- Closes the underside of a spraying drone's body against mist, dust and light rain (IP43). Datum: body centre in the plane of the arms, x forward, z up, mm.
- Top cover: rim at z = -33, on 1.5 foam tape squeezed to 1. Its plan is an octagon 240 x 236 with 45 cut off each corner, plus a tail 114 wide to x = -132; between y = ±46 its front is set back to x = 108.
- Four fixed tubes leave at 45 degrees in 40 diameter grommets, 136 from the centre. The cover's arches are open below them.
- Frame plate: underside at z = -23, with screws for 2.9 tapping threads at (±38, ±96).
- Two leg mounts: flat tops at z = -43, eight M4 screws at x = ±24, y = ±78 and ±100, through spacers 8 across and 20 long. Each mount has 6 mm locating holes at x = ±38, |y| = 96.
- Landing loads must bypass this part.
- Openings: M10 sockets at x = -118, y = ±13 and ±36; power socket 16 x 22 at (82, 74); sensor lead at (55, -107); a 3 mm porous drain plug.
- A battery strap passes below at z = -66.
- Cooling air enters the body through a filter in the top cover's nose.
- 8,000 a year.

The shell has many bosses and openings but carries little load, so it is moulded in PC-ABS with 2 mm walls.

The gear's clamping force must not crush plastic. Eight sleeves, bored 7.92 mm, grip the spacers and are open through the floor, so metal runs from leg mount to frame plate. Four more bosses take the tapping screws. Under each, a 5.9 mm pip locates a leg mount before its screws go in.

The sides of the pan slope 20 degrees. The middle drops 11 mm deeper, to z = -54, and holds the M10 sockets and the drain hole. That leaves about 12 mm to the strap.

Four curved tongues rise from the rim and close the cover's arches below the grommets. They stand upright, so they leave the mould in the opening direction. The tail's grille is only 0.6 mm deep and lets no unfiltered air in.

CAD program (FreeCAD, mm):

```python
"""Lower shell."""

import math
import FreeCAD as App
import Part
from FreeCAD import Vector

ARM_Z = 505  # height of the arms' axes above the ground; z = 0 here lies in their plane
WALL = 2  # of the mouldings
CORE_DRAFT, DRAFT = 0.6, 1.5
PILOT = 2.4
BODY_X, BODY_Y, BODY_CORNER = 120, 118, 45
BODY_EDGE = 5
SHOULDER_Y, NOSE_X, TAIL_X, TAIL_Y = 46, 108, -132, 57
RIM_Z, PAN_Z, BELLY_Z, TAIL_FOOT = -34, -43, -54, 2.5
CORNER_R = (BODY_X + BODY_Y - BODY_CORNER) / math.sqrt(2)  # centre to the faces that the tubes pass
GROMMET_D = 40
LEAD_SOCKETS = [(-118, y) for y in (36, -36, -13, 13)]  # left pump, right pump, sensor block, radar
MAIN_SOCKET = (82, 74)
SHELL_BOSSES, PIP_D = [(x, y) for x in (-38, 38) for y in (-96, 96)], 6  # hold the shell to the frame, and pilot the leg mounts
DRAIN_D = 3
BELLY_DRAIN = -102
PLATE_T = 3
CLAMP_H = 20
FRAME_TOP = CLAMP_H + PLATE_T
TRACK = 456
SKID_Z = 13
LEG_X = 55
LEAN = 15
LEG_TOP = (ARM_Z + PAN_Z - SKID_Z) / math.cos(math.radians(LEAN))
GEAR_SPACER_D = 8
MOUNT_Y = TRACK / 2 - LEG_TOP * math.sin(math.radians(LEAN))
MOUNT_SCREWS = [(x, y) for x in (-24, 24) for y in (78, 100)]
COMPASS_HOLE = 8
X = Vector(1, 0, 0)
Z = Vector(0, 0, 1)


def tan(degrees):
    return math.tan(math.radians(degrees))


def oblong(x0, x1, y0, y1):
    return [(x0, y0), (x1, y0), (x1, y1), (x0, y1)]


def outline(points, z, r, inset=0):
    """A wire round a convex polygon with corners of radius r, drawn in all round by inset."""
    given, corners = [Vector(x, y, z) for x, y in points], []
    for before, at, after in zip(given[-1:] + given, given, given[1:] + given[:1]):
        a, b = (at - before).normalize(), (after - at).normalize()
        centre = at + Z.cross(a + b) * (r / (1 + a.dot(b)))
        corners.append([centre - Z.cross(way).normalize() * (r - inset) for way in (a, a + b, b)])
    edges = []
    for corner, following in zip(corners, corners[1:] + corners[:1]):
        edges.append(Part.Arc(*corner).toShape())
        edges.append(Part.LineSegment(corner[2], following[0]).toShape())
    return Part.Wire(edges)


def pan(points, depth, draft, r):
    """A rounded outline taken down from the rim, narrowing by its draft."""
    top = outline(points, RIM_Z, r)
    bottom = outline(points, RIM_Z - depth, r, depth * tan(draft))
    return Part.makeLoft([top, bottom], True, True)


def block(at, length, width, height, draft, turn):
    """An oblong block centred on its root, narrowing by its draft; turn is 90 for up, -90 for down."""
    x, y, inset = length / 2, width / 2, height * tan(draft)
    wedge = Part.makeWedge(-x, 0, -y, inset - y, inset - x, x, height, y, y - inset, x - inset)
    wedge.Placement = App.Placement(at, App.Rotation(X, turn))
    return wedge


def peg(at, way, d, length, draft=0):
    """A round boss, d across at its root, narrowing by its draft."""
    if draft:
        return Part.makeCone(d / 2, d / 2 - length * tan(draft), length, Vector(*at), way)
    return Part.makeCylinder(d / 2, length, Vector(*at), way)


GEAR_SCREWS = [(s * x, s * y) for s in (1, -1) for x, y in MOUNT_SCREWS]
COMPASS_WAY = (LEG_X, WALL / 2 * tan(LEAN) - MOUNT_Y)  # through the shell


def body_plan(inset, inner_y):
    """One shoulder of the octagon of the body."""
    x, y, corner = BODY_X - inset, BODY_Y - inset, BODY_CORNER - inset * (2 - math.sqrt(2))
    side = [(x, y - corner), (x - corner, y), (corner - x, y), (-x, y - corner)]
    return side + [(-x, inner_y + inset), (x, inner_y + inset)]


def shell_form(wall):
    """The shallow pan and its belly; with a wall, the room inside."""
    shoulder = pan(body_plan(wall, SHOULDER_Y), RIM_Z - PAN_Z - wall, 20, BODY_EDGE - wall)
    other = shoulder.mirror(Vector(0, 0, 0), Vector(0, 1, 0))
    belly = pan(oblong(TAIL_X + wall, NOSE_X - wall, wall - TAIL_Y, TAIL_Y - wall), RIM_Z - BELLY_Z - wall, 5, BODY_EDGE - wall)
    floor_edges = [e for e in belly.Edges if e.CenterOfMass.z < BELLY_Z + wall + 0.1]
    belly = belly.makeFillet(3 - wall, floor_edges)
    return belly.multiFuse([shoulder, other]).removeSplitter()


x0, y0 = MAIN_SOCKET
shell = shell_form(0).cut(shell_form(WALL))
added, removed = [], []

# closes the cover's arch under a tube
section = [(CORNER_R - 1.95, RIM_Z), (CORNER_R - 0.1, RIM_Z), (CORNER_R - 0.6, -10), (CORNER_R - 1.65, -10)]
tongue = Part.Face(Part.makePolygon([Vector(x, -22, z) for x, z in section + section[:1]])).extrude(Vector(0, 44, 0))
foot, head = GROMMET_D / 2 + 0.9, GROMMET_D / 2 - 0.1
front = [(-foot, RIM_Z), (foot, RIM_Z), (head, -9), (-head, -9)]
arch = Part.Face(Part.makePolygon([Vector(0, y, z) for y, z in front + front[:1]])).extrude(X * (2 * CORNER_R))
tongue = tongue.common(arch).cut(peg((0, 0, 0), X, GROMMET_D, 2 * CORNER_R))
for angle in (45, 135, 225, 315):
    added.append(tongue.rotated(Vector(0, 0, 0), Z, angle))

boss_h = -FRAME_TOP - PAN_Z - 1
for x, y in GEAR_SCREWS:  # sleeves that grip the spacers between leg mounts and frame
    added.append(peg((x, y, PAN_Z + 1), Z, GEAR_SPACER_D + 4, boss_h, CORE_DRAFT))
    removed.append(peg((x, y, PAN_Z), Z, GEAR_SPACER_D - 0.08, 5))
    removed.append(peg((x, y, PAN_Z + 5), Z, GEAR_SPACER_D - 0.08, 16, -1))
for x, y in SHELL_BOSSES:
    added.append(peg((x, y, PAN_Z + 1), Z, 7, boss_h, 1))
    removed.append(peg((x, y, -FRAME_TOP), -Z, PILOT + 0.1, boss_h, CORE_DRAFT))
    added.append(peg((x, y, PAN_Z), -Z, PIP_D - 0.1, WALL, 25))
for x, y in LEAD_SOCKETS:
    removed.append(peg((x, y, BELLY_Z), Z, 10.2, WALL))
socket = outline(oblong(x0 - 8.4, x0 + 8.4, y0 - 11.4, y0 + 11.4), PAN_Z, 1)
removed.append(Part.Face(socket).extrude(Z * WALL))
removed.append(peg((*COMPASS_WAY, PAN_Z), Z, COMPASS_HOLE, WALL + 1))
removed.append(peg((BELLY_DRAIN, 0, BELLY_Z), Z, DRAIN_D, WALL))
for y in range(-33, 34, 6):  # the grille is blind, so that all air passes the filter
    removed.append(block(Vector(-82, y, BELLY_Z), 20, 4, 0.6, 10, 90))
for y in (-46, 46):  # feet under the tail
    added.append(block(Vector(-125.75, y, BELLY_Z), 2.5, 8, TAIL_FOOT, 5, -90))
added.append(peg((0, 0, BELLY_Z), -Z, 4.5, TAIL_FOOT, DRAFT))  # the sprue is clipped level with the feet

result = shell.multiFuse(added).cut(removed).removeSplitter()
Part.show(result)
```
